Design the piece that joins load, ball nut and guide block; 1,000 a year. Measure from the screw's axis and mid-length. The guide block's top is 18 mm below, 63 mm wide, with M6 threads 40 mm apart along and 53 across. The nut has a 28 g6 body, 47 long, and a flange against the motor-side end, 45 mm from the middle, with six M5 on a 38 mm circle, at 0, ±45, ±135 and 180 degrees from level. A grease nipple stands out of the flange's 48 mm rim on the far side, 22.5 degrees above level; its axis is 5 mm from the carriage's end, and its hexagon, 8 high and 10.4 over the corners, needs room there. The load bolts on 36 mm above: M5 at ±10 and ±30 along, ±50 across, and a 5 mm dowel midway in each row. It weighs 30 kg, up to 50 mm off centre. A fixed cover, 86 wide, fills 21 to 33 mm above the axis. Channel walls, 80 mm apart inside and 94 outside, end 2 mm above it. A sensor flag takes two M3 below, at 31.5 and 40.5 along, 23.5 to the near side. A 15 mm grease coupler must reach the block's nipple at the far end.

The load is above a fixed cover and the nut below it, so two wings rise outside the cover, 90 mm apart inside and 110 outside. Nut housing, saddle and wings form one section, so I saw slices from a 6063-T6 extrusion and mill only the faces that fit something.

With the load 50 mm off centre, one wing carries all 300 N. At the screw wells in the 8 mm saddle the lever is 23.5 mm and 68 mm of width remains, so the stress is 6 x 7,050 / (68 x 64), about 10 MPa.

The nut's body pilots in a 28 H7 bore, with 4 mm of metal under it. Two lips stand 63.1 mm apart round the guide block. That 0.1 mm of play lets the carriage settle on the screw before its M6 are tightened from above. A slot in the far end, 16 wide and 4.5 deep, lets the grease coupler in. The saddle's underside is 4 mm above the axis, 2 mm over the channel's walls.

The part in CadQuery (millimetres):

```python
"""Carriage."""

import math
import cadquery as cq

PITCH = {3: 0.5, 4: 0.7, 5: 0.8, 6: 1}
CLEAR = {3: 3.4, 4: 4.5, 5: 5.5, 6: 6.6}
SPOT = {3: 6, 4: 8, 6: 11}  # counterbores for cap screws
RUN_OUT = 3  # pitches drilled beyond a blind thread
LEAD_IN = 0.5  # chamfer on bores and spigots
DIE_R = 0.5  # corners of the extrusions
STOCK = 0.5  # on extruded faces that are milled
BLOCK_W = 63
BLOCK_HOLES = (40, 53)
AXIS_RISE = 18  # over the guide block
NUT_D = 28
FLANGE_D = 48
FLANGE_PCD = 38
FLANGE_ANGLES = (0, 45, 135, 180, 225, 315)
NUT_PORT_ANGLE = 22.5  # over the level, between two of the flange's holes
NIPPLE_BODY = 8
CARRIAGE_L = 90
CARRIAGE_W = 110
WING_W, WING_H, SADDLE_H, SADDLE_T = 10, 36, 12, 8
RIDGE_W, RIDGE_H, FLUTE_W, FLUTE_DEPTH = 47, 20, 20, 1.5
WAIST_W, SOLE_W, SOLE_T, LIP_H, ROOT_R = 50, 70, 11, 2, 2  # under the saddle
BLOCK_PLAY, BLOCK_GRIP = 0.1, 10
NUT_CORE_D, NUT_SEAT_L, NUT_SCREW_DEPTH = 27, 50, 12
NUT_SEAT_D = NUT_D  # H7: the pilot of the nut's g6 body
GUN_SLOT_W, GUN_SLOT_Y, GUN_SLOT_DEPTH = 16, 3, 4.5  # in the far end, for a 15 mm grease coupler on the block's nipple
HEX_SPOT_D, HEX_SPOT_DEPTH = 12, 1  # in the flange end, for the hexagon of the nut's nipple
WING_Y, WING_PITCH, WING_HOLES, WING_DEPTH = (CARRIAGE_W - WING_W) / 2, 20, 4, 10  # M5 for the load
WING_DOWEL_D, WING_DOWEL_DEPTH = 5, 8
FLAG_TAB_L = 18
FLAG_HOLE_Y = 5.5
FLAG_HOLES_X = (4.5, 13.5)
FLAG_X = CARRIAGE_L / 2 - FLAG_TAB_L
FLAG_DEPTH = 7  # M3 in the carriage's sole
SENSOR_Y = -29
FLAG_HOLES = [(FLAG_X + x, SENSOR_Y + FLAG_HOLE_Y) for x in FLAG_HOLES_X]


def on_circle(diameter, angles=(45, 135, 225, 315)):
    return [(diameter / 2 * math.cos(math.radians(a)), diameter / 2 * math.sin(math.radians(a))) for a in angles]


def mirrored(half):
    """A whole outline from its right half, listed from the bottom up."""
    return [*half, *[(-u, v) for u, v in reversed(half)]]


def facing_left(x):
    """An end face at x that looks toward the motor."""
    return cq.Workplane(cq.Plane(origin=(x, 0, 0), xDir=(0, -1, 0), normal=(-1, 0, 0)))


def from_below(z):
    """A face at z that looks down; its y axis runs along -y."""
    return cq.Workplane(cq.Plane(origin=(0, 0, z), xDir=(1, 0, 0), normal=(0, 0, -1)))


def tapped_hole(face, points, size, depth):
    """A blind thread, with the tap drill's run-out under it."""
    return (
        face.pushPoints(points).hole(size, depth)
        .pushPoints(points).hole(size - PITCH[size], depth + RUN_OUT * PITCH[size])
    )


def sunk_thread(face, points, size, depth):
    """A blind thread with a countersunk mouth."""
    return bore(tapped_hole(face, points, size, depth), points, size, depth)


def bore(face, points, diameter, depth, lead=LEAD_IN):
    """A bore with a lead-in chamfer at its mouth."""
    return face.pushPoints(points).cskHole(diameter, diameter + 2 * lead, 90, depth)


def at_root(edge):
    return abs(abs(edge.Center().y) - WAIST_W / 2) < 1e-3


def carriage_extrusion():
    sole, under, wing = SOLE_T - AXIS_RISE, SADDLE_H - SADDLE_T, CARRIAGE_W / 2
    outline = mirrored([
        (SOLE_W / 2, -AXIS_RISE - LIP_H), (SOLE_W / 2, sole), (WAIST_W / 2, sole), (WAIST_W / 2, under),
        (wing - SADDLE_T, under), (wing, SADDLE_H), (wing, WING_H + STOCK), (wing - WING_W, WING_H + STOCK),
        (wing - WING_W, SADDLE_H), (RIDGE_W / 2, SADDLE_H), (RIDGE_W / 2, RIDGE_H)])
    radius = (FLUTE_W**2 / 4 + FLUTE_DEPTH**2) / (2 * FLUTE_DEPTH)
    return (
        cq.Workplane("YZ", origin=(-CARRIAGE_L / 2, 0, 0))
        .polyline(outline).close().extrude(CARRIAGE_L)
        .edges("|X").filter(lambda e: not at_root(e)).fillet(DIE_R)
        .edges("|X").filter(at_root).fillet(ROOT_R)
        .moveTo(0, RIDGE_H - FLUTE_DEPTH + radius).circle(radius).cutBlind(CARRIAGE_L)
        .moveTo(0, 0).circle(NUT_CORE_D / 2).cutBlind(CARRIAGE_L)
    )


HEX_SPOT = on_circle(FLANGE_D + NIPPLE_BODY, [NUT_PORT_ANGLE])[0]  # y and z on the carriage

carriage = carriage_extrusion()

# the load's faces
carriage = carriage.cut(
    cq.Workplane("XY", origin=(0, 0, WING_H)).box(CARRIAGE_L, CARRIAGE_W, STOCK, centered=(True, True, False))
)

# the guide block's seat, between two lips
carriage = carriage.cut(
    cq.Workplane("XY", origin=(0, 0, -AXIS_RISE - LIP_H))
    .box(CARRIAGE_L, BLOCK_W + BLOCK_PLAY, LIP_H, centered=(True, True, False))
)
carriage = (
    carriage.copyWorkplane(cq.Workplane("XY", origin=(0, 0, BLOCK_GRIP - AXIS_RISE)))
    .rarray(*BLOCK_HOLES, 2, 2).hole(CLEAR[6], BLOCK_GRIP)
    .rarray(*BLOCK_HOLES, 2, 2).circle(SPOT[6] / 2).cutBlind(WING_H)
)

wing_threads = [
    ((i - (WING_HOLES - 1) / 2) * WING_PITCH, y) for y in (-WING_Y, WING_Y) for i in range(WING_HOLES)
]
carriage = carriage.copyWorkplane(cq.Workplane("XY", origin=(0, 0, WING_H)))
carriage = bore(carriage, [(0, -WING_Y), (0, WING_Y)], WING_DOWEL_D, WING_DOWEL_DEPTH, 0.3)
carriage = sunk_thread(carriage, wing_threads, 5, WING_DEPTH)

# seat of the 28 mm ball nut
carriage = carriage.copyWorkplane(facing_left(-CARRIAGE_L / 2))
carriage = bore(carriage, [(0, 0)], NUT_SEAT_D, NUT_SEAT_L)
carriage = tapped_hole(carriage, on_circle(FLANGE_PCD, FLANGE_ANGLES), 5, NUT_SCREW_DEPTH)
carriage = carriage.pushPoints([(-HEX_SPOT[0], HEX_SPOT[1])]).hole(HEX_SPOT_D, HEX_SPOT_DEPTH)

carriage = carriage.cut(
    cq.Workplane("XY", origin=(CARRIAGE_L / 2 - GUN_SLOT_DEPTH, GUN_SLOT_Y, -AXIS_RISE))
    .box(GUN_SLOT_DEPTH, GUN_SLOT_W, AXIS_RISE, centered=(False, True, False))
)

carriage = carriage.copyWorkplane(from_below(-AXIS_RISE))
carriage = tapped_hole(carriage, [(x, -y) for x, y in FLAG_HOLES], 3, FLAG_DEPTH)

result = carriage
```
